This part is one side of the carriage in which a C-arm's arc slides.

- Datum: the arc's centre, in its middle plane; angles are counted from the forward direction, z is up.
- The part's inner face lies 62 mm from the middle plane.
- Eight grooved rollers on 16 mm studs: radii 743.5 and 798.5 mm, at 154.5°, 157.5°, 188.5° and 191.5°. Up to 5 kN on each.
- Supporting arm: seat from x = −1068 to −975, six M12 threads at x = −1048 and −997, z = 0 and ±95; two 8 mm pins at x = −1021.5, z = ±50. Spares must fit without rework.
- Gearbox on the outer face, 50 mm pilot at radius 880 mm and 177°; belt pull 2 kN.
- Brake jaws 62 × 24 mm pass through at radius 771 mm and 164°.
- Two belt idlers on M12 studs in the inner face: radius 845.6 mm, at 170.6° and 183.4°.
- Two posts to the opposite cheek, each held by an M8 screw: radius 818 mm, at 151.3° and 194.7°. A mouth guard closes each end of the plate, 20 mm past the post, with two M6 screws into the plate's edge.
- M18x1 threads for a limit switch at radius 745 mm and 185°, and a read head at 771 mm and 178°. M5 threads for three cover standoffs, a cable saddle and an earth stud.
- Indoors, wiped with disinfectant. 200 a year.

Everything here but the mouth guards' threads is a position in one plane, so a flat plate does the job: 15 mm S355, laser-cut, drilled in a jig and zinc-plated. A stud at 5 kN presses on its hole with 5000 / (16 × 15) = 21 MPa.

The outline is a curved band along the rollers, from 729 to 845 mm in radius, that widens into a root on the arm's seat. Gearbox pilot, brake window and threads for the drive are cut in the same plate, which keeps belt, brake and rollers in line.

For exchange without fitting, one pin locates in a reamed 8.02 mm hole. It is reamed after plating: 8 µm of zinc on its wall would narrow it to 8.004 mm, and an m6 pin measures up to 8.015 mm. The other lies in a milled slot 10 mm long and only stops rotation, so the pins' distance needn't be close.

Round the studs, the narrowest place is the inner roller row, with 6.4 mm of steel between stud hole and edge. At 5 kN it sees 5000 / (2 × 6.4 × 15) = 26 MPa in shear, which S355 carries easily.

The model, in build123d:

```python
"""Back cheek. x and z start at the arc's centre, as in the brief; y starts 500 mm before the arc's middle plane, so the plate lies from y = 562 to 577."""

import math
from functools import cache
from typing import NamedTuple
from build123d import *

X = Vector(1, 0, 0)
Y = Vector(0, 1, 0)
ISO_Z = 1067
FLOOR = Location()  # the default place and frame
CENTRE = Pos(0, 0, ISO_Z)  # raises pieces to their height in the whole machine; it moves nothing here
WALL = 3
PILOT_PLAY = 0.04
DOWEL_D = 8
DOWEL_L = 20
DOWEL_PROUD = 8
DOWEL_LOOSE = 8.02
DOWEL_SLOT, DOWEL_SLOT_DEPTH = (10, DOWEL_D + PILOT_PLAY), DOWEL_PROUD + 1  # length and width of the slot for the second dowel of a pair
CARRIAGE_BACK = 600
BULGE_Y = 690
FIN_ROOT_X = -980
TOE_ROOT_X = -905
ARM_HALF = 140
ARM_END_X = -975
ARM_SEAT_X = -1068
CHEEK_GAP, CHEEK_T, CHEEK_R, CHEEK_END = 62, 15, (729, 845), 20
LOAD_ANGLES = (154.5, 157.5, 188.5, 191.5)
POST_ANGLES = (151.3, 194.7)
POST_R = 818
ROLLER_ROOT = 29
ROLLER_STUD = 16
PULLEY_R = 880
PULLEY_ANGLE = 177
PULLEY_ROOT = 58
IDLER_D = 120
BELT_T = 5.6
MOUTH_GUARD_T = 15
CALIPER_ANGLE = 164
CALIPER_JAWS = (62, 24)
ARC_SWITCH_R, ARC_SWITCH_ANGLE = 745, 185
ARC_READER_ANGLE = 178
ARC_R, ARC_Y, ARC_HALF = (665, 780), 500, 60
TRACK_R = (720, 762)
WIRE_D = 8
SCALE_T = 1
READ_GAP = 0.5


class Drive(NamedTuple):
    """A servo worm gearmotor. It stands on z = 0 with its output along -z and its motor along -x."""
    centres: float
    half: float
    height: float
    frame: float
    motor: float
    reach: float
    hub: float
    ratio: float
    place: Location


class Screws(NamedTuple):
    """A set of like fasteners. Each place is on the face under the head, with z pointing out; grip is what they pass before their thread."""
    name: str
    kind: str
    d: float
    length: float
    grip: float
    places: list
    frame: Location = FLOOR
    height: float = 0
    socket: float = 0
    stroke: float = 0


PILOT_SEAT = 50.3
CLEARANCE = {3: 3.4, 4: 4.5, 5: 5.5, 6: 6.6, 8: 9, 10: 11, 12: 13.5, 16: 18.5, 20: 22}
PITCH = {3: 0.5, 4: 0.7, 5: 0.8, 6: 1, 8: 1.25, 10: 1.5, 12: 1.75, 16: 1.5, 18: 1, 20: 2.5}
CAP_HEAD = {3: (5.5, 2.5), 4: (7, 3), 5: (8.5, 4), 6: (10, 5), 8: (13, 6), 10: (16, 8), 12: (18, 10)}  # head, key
SWITCH_L = 45
EARTH_SEAT = 5


def at(point, axis, x=None):
    return Plane(origin=point, z_dir=axis, x_dir=x).location


def polar(radius, angle, side=0):
    """The point at a radius and angle, shifted by side along the tangent."""
    c, s = math.cos(math.radians(angle)), math.sin(math.radians(angle))
    return radius * c - side * s, radius * s + side * c


def on_arc(radius, angle, y=ARC_Y, side=0):
    x, z = polar(radius, angle, side)
    return Vector(x, y, z)


def corners_of(place, length, width):
    return [place * Pos(i * length / 2, j * width / 2) for i in (-1, 1) for j in (-1, 1)]


def middle(span):
    return (span[0] + span[1]) / 2


def standoffs(name, height, places, frame=FLOOR, grip=0, d=5, socket=4):
    """d is the thread of the stud, socket that in the top."""
    return Screws(name, "standoff", d, 2 * d, grip, places, frame, height, min(d, socket))


def dowels(name, places):
    """Each place is on the joint's face, with z pointing from the piece that holds the pin into the one that it locates."""
    return Screws(name, "ISO2338", DOWEL_D, DOWEL_L, 0, places, CENTRE)


def reader(name, face, length, wall, frame):
    """An absolute read head, with its face at that place; its lock nut bears on a wall that far behind the face."""
    return Screws(f"{name} read head", "reader", 18, length, length - wall, [face * Pos(0, 0, length)], frame)


def mounts(name, places, frame=FLOOR):
    """Screw-in saddles for cable ties; the cable runs along each place's x."""
    return Screws(name, "mount", 5, 6, 0, places, frame)


def earth(name, place, frame=FLOOR):
    """A stud that holds only an earth wire's ring; the wire leaves along the place's x."""
    return Screws(f"{name} earth stud", "earth", 5, 8, 0, [place], frame, EARTH_SEAT)


def drive_holes(drive):
    return [Pos(i * (drive.half - 9), y, drive.height) for i in (-1, 1) for y in (9 - drive.half, drive.centres - 22)]


def drive_screws(name, drive, length, frame=FLOOR):
    return Screws(name, "ISO4762", 8, length, drive.height, [drive.place * p for p in drive_holes(drive)], frame)


BACK_CHEEK_Y, FRONT_CHEEK_Y = ARC_Y + CHEEK_GAP + CHEEK_T, ARC_Y - CHEEK_GAP - CHEEK_T
ARC_DRIVE = Drive(50, 52, 86, 60, 125, 97, 52, 50, at(on_arc(PULLEY_R, PULLEY_ANGLE, BACK_CHEEK_Y), Y, on_arc(1, 20, 0)))
IDLER_SIDE = (PULLEY_ROOT + IDLER_D) / 2 + BELT_T
IDLER_R = math.sqrt((ARC_R[1] + BELT_T + IDLER_D / 2) ** 2 - IDLER_SIDE ** 2)
MOUTH_GUARDS_AT = [at(on_arc(0, a, ARC_Y, s * CHEEK_END), on_arc(0, a, 0, s), on_arc(1, a, 0)) for a, s in zip(POST_ANGLES, (-1, 1))]
CALIPER_R = middle((TRACK_R[1], ARC_R[1]))
CALIPER_AT = at(on_arc(CALIPER_R, CALIPER_ANGLE, BACK_CHEEK_Y), Y, on_arc(1, CALIPER_ANGLE, 0))
FRONT_CHEEK_SCREWS, BACK_CHEEK_SCREWS = (
    Screws(name, "ISO4762", 12, 30, CHEEK_T, [at((x, y, z), Y * s) for x in (ARM_SEAT_X + 20, ARM_END_X - 22) for z in (-95, 0, 95)], CENTRE)
    for name, y, s in (("Front cheek screw", FRONT_CHEEK_Y, -1), ("Back cheek screw", BACK_CHEEK_Y, 1)))
FRONT_POST_SCREWS, BACK_POST_SCREWS = (Screws(name, "ISO4762", 8, 30, CHEEK_T, [at(on_arc(POST_R, a, y), Y * s) for a in POST_ANGLES], CENTRE)
                                       for name, y, s in (("Front post screw", FRONT_CHEEK_Y, -1), ("Back post screw", BACK_CHEEK_Y, 1)))
ROLLER_RADII = (TRACK_R[1] - (WIRE_D + ROLLER_ROOT) / 2, ARC_R[1] + (WIRE_D + ROLLER_ROOT) / 2)
LOAD_ROLLERS = [at(on_arc(r, a, ARC_Y + s * CHEEK_GAP), -Y * s) for s in (-1, 1) for a in LOAD_ANGLES for r in ROLLER_RADII]
CHEEK_ROLLERS = len(LOAD_ROLLERS) // 2
CHEEK_DOWELS = dowels("Cheek dowel", [at((middle((ARM_SEAT_X, ARM_END_X)), ARC_Y + s * CHEEK_GAP, z), Y * s) for s in (-1, 1) for z in (-50, 50)])
CHEEK_DOWEL_PAIRS = CHEEK_DOWELS.places[:2], CHEEK_DOWELS.places[2:]
MOUTH_GUARD_HOLES = Screws("Mouth guard screw", "ISO10642", 6, 25, MOUTH_GUARD_T, corners_of(Pos(CALIPER_R, 0, MOUTH_GUARD_T), 50, 2 * CHEEK_GAP + CHEEK_T), CENTRE)
MOUTH_GUARD_SCREWS = MOUTH_GUARD_HOLES._replace(places=[g * p for g in MOUTH_GUARDS_AT for p in MOUTH_GUARD_HOLES.places])
CALIPER_SCREWS = Screws("Arc brake screw", "ISO4762", 6, 20, 8, corners_of(CALIPER_AT * Pos(0, 0, 8), 50, 48), CENTRE)
IDLERS = Screws("Belt idler", "roller", 12, 14, 0, [at(on_arc(IDLER_R, PULLEY_ANGLE, ARC_Y + CHEEK_GAP, s * IDLER_SIDE), -Y) for s in (-1, 1)], CENTRE)
ARC_DRIVE_SCREWS = drive_screws("Arc drive screw", ARC_DRIVE, 100, CENTRE)
ARC_SWITCH = Screws("Arc limit switch", "switch", 18, SWITCH_L, 7, [at(on_arc(ARC_SWITCH_R, ARC_SWITCH_ANGLE, BACK_CHEEK_Y + 7), Y)], CENTRE)
ARC_READER = reader("Arc", at(on_arc(CALIPER_R, ARC_READER_ANGLE, ARC_Y + ARC_HALF + SCALE_T + READ_GAP), Y), SWITCH_L, CHEEK_GAP + CHEEK_T - ARC_HALF - SCALE_T - READ_GAP, CENTRE)
FIN_POSTS = standoffs("Fin standoff", CARRIAGE_BACK - WALL - BACK_CHEEK_Y, [at(on_arc(832, 155, BACK_CHEEK_Y), Y)], CENTRE)
BULGE_POSTS = standoffs("Bulge standoff", BULGE_Y - WALL - BACK_CHEEK_Y, [at((x, BACK_CHEEK_Y, z), Y) for x, z in ((-820, -110), (-775, 90))], CENTRE)
CHEEK_MOUNT = mounts("Cheek tie mount", [at(on_arc(800, 168, BACK_CHEEK_Y), Y, on_arc(1, -35, 0))], CENTRE)
CHEEK_EARTH = earth("Cheek", at((-865, BACK_CHEEK_Y, 165), Y, X), CENTRE)
CUT = Mode.SUBTRACT
STANDING = (Align.CENTER, Align.CENTER, Align.MIN)


def across(y):
    """The plane at y with x and z as its coordinates; it faces the viewer."""
    return Plane.XZ.offset(-y)


def rod(d, start, end, places=(FLOOR,), mode=Mode.ADD):
    with Locations(*[p * Pos(0, 0, start) for p in places]):
        Cylinder(d / 2, end - start, align=STANDING, mode=mode)


def outline(corners):
    """A face inside corners (u, v) or (u, v, radius)."""
    points, ends, edges = [Vector(*c[:2]) for c in corners], [], []
    for k, corner in enumerate(corners):
        here, radius = points[k], corner[2] if len(corner) > 2 else 0
        back, on = (points[k - 1] - here).normalized(), (points[(k + 1) % len(points)] - here).normalized()
        half = math.radians(back.get_angle(on)) / 2
        ends.append((here + back * (radius / math.tan(half)), here + on * (radius / math.tan(half))))
        if radius:
            edges.append(Edge.make_three_point_arc(ends[k][0], here + (back + on).normalized() * (radius / math.sin(half) - radius), ends[k][1]))
    edges += [Edge.make_line(ends[k - 1][1], ends[k][0]) for k in range(len(ends)) if (ends[k - 1][1] - ends[k][0]).length > 1e-6]
    face = Face(Wire.combine(edges, tol=1e-5)[0])
    return face if face.normal_at().Z > 0 else -face


def panel(u, v, radius=0):
    return outline([(u[0], v[0], radius), (u[1], v[0], radius), (u[1], v[1], radius), (u[0], v[1], radius)])


def slab(plane, face, depth, mode=Mode.ADD, taper=0):
    extrude(plane * face, amount=depth, taper=taper, mode=mode)


@cache
def spun(*profile):
    """A solid of revolution about z through points (radius, z)."""
    with BuildPart() as part:
        revolve(Plane.XZ * outline(profile), Axis.Z)
    return part.part


def clearance(*sets, counterbore=0):
    for s in sets:
        r, head = CLEARANCE[s.d] / 2, 1.12 * s.d
        if s.kind == "ISO10642":
            mouth = ((0, counterbore), (head + counterbore, counterbore), (r, r - head))
        elif counterbore:
            mouth = ((0, counterbore), (CAP_HEAD[s.d][0] / 2 + 0.5, counterbore), (CAP_HEAD[s.d][0] / 2 + 0.5, 0), (r, 0))
        else:
            mouth = ((0, 0.5), (r, 0.5))
        with Locations(*s.places):
            add(spun(*mouth, (r, -s.grip - 0.5), (0, -s.grip - 0.5)), mode=CUT)


def thread_depth(s):
    return math.ceil(s.length - s.grip + 2 * PITCH[s.d])


def tapped(*sets, through=0):
    """Tapped holes, through a wall of the given thickness, or blind with the tap drill running on."""
    for s in sets:
        r, core, depth = s.d / 2, (s.d - PITCH[s.d]) / 2, through or thread_depth(s)
        pilot = depth + math.ceil(2 * PITCH[s.d])
        floor = ((0, -depth),) if through else ((core, -depth), (core, -pilot), (0, -pilot - 0.6 * core))
        with Locations(*[p * Pos(0, 0, -s.grip) for p in s.places]):
            add(spun((0, 0.3), (r, 0.3), (r, -depth), *floor), mode=CUT)


def reamed(places, d, depth, blind=False):
    """Dowel holes: the tight ones lie behind their places, the loose ones before them."""
    way, core = -1 if d < DOWEL_D else 1, (DOWEL_D - 0.1) / 2
    floor = ((core, depth), (core, depth + 2), (0, depth + 2 + 0.6 * core)) if blind else ((0, depth),)
    with Locations(*places):
        add(spun(*((r, way * z) for r, z in ((0, 0), (d / 2, 0), (d / 2, depth), *floor))), mode=CUT)


def dowel_slot(pair):
    """The mouth of the slot for a pair's second dowel; it points at the first."""
    first, second = pair
    length, width = DOWEL_SLOT
    return Plane(second.position, first.position - second.position, second.z_axis.direction) * panel((-length / 2, length / 2), (-width / 2, width / 2), width / 2)


def hole_and_slot(pair, depth, blind=False):
    """The first dowel locates a piece in a reamed hole. The second only keeps it from turning, so their distance needn't be close."""
    reamed(pair[:1], DOWEL_LOOSE, depth, blind)
    extrude(dowel_slot(pair), amount=DOWEL_SLOT_DEPTH, mode=CUT)


def cheek_plate(y, which):
    """The outline and the holes that both cheeks share; y is the plate's far face."""
    (top, low), (inner, outer), e = POST_ANGLES, CHEEK_R, CHEEK_END
    with BuildPart() as part:
        with BuildSketch(across(y)):
            add(outline([(ARM_SEAT_X, ARM_HALF - 5), (FIN_ROOT_X + 20, ARM_HALF - 5, 30), polar(outer + 10, top + 4), polar(outer, top, -e), polar(inner - 20, top, -e),
                         polar(inner - 20, low, e), polar(outer, low, e), (TOE_ROOT_X + 10, 5 - ARM_HALF, 30), (ARM_SEAT_X, 5 - ARM_HALF)]))
            Circle(inner, mode=CUT)
        extrude(amount=CHEEK_T)
        rod(ROLLER_STUD + 0.1, -CHEEK_T, 0, LOAD_ROLLERS[CHEEK_ROLLERS * which:CHEEK_ROLLERS * (which + 1)], CUT)
        hole_and_slot(CHEEK_DOWEL_PAIRS[which], CHEEK_T)
        tapped(MOUTH_GUARD_SCREWS)
    return part.part


with BuildPart() as part:
    add(cheek_plate(BACK_CHEEK_Y, 1))
    rod(PILOT_SEAT, -CHEEK_T, 0, [ARC_DRIVE.place], CUT)
    slab(Plane(CALIPER_AT), panel(*((-v / 2 - 1, v / 2 + 1) for v in CALIPER_JAWS), 2), -CHEEK_T, CUT)
    clearance(BACK_CHEEK_SCREWS, BACK_POST_SCREWS)
    tapped(ARC_DRIVE_SCREWS, CALIPER_SCREWS, IDLERS, ARC_SWITCH, ARC_READER, FIN_POSTS, BULGE_POSTS, CHEEK_MOUNT, CHEEK_EARTH, through=CHEEK_T)

result = part.part
```
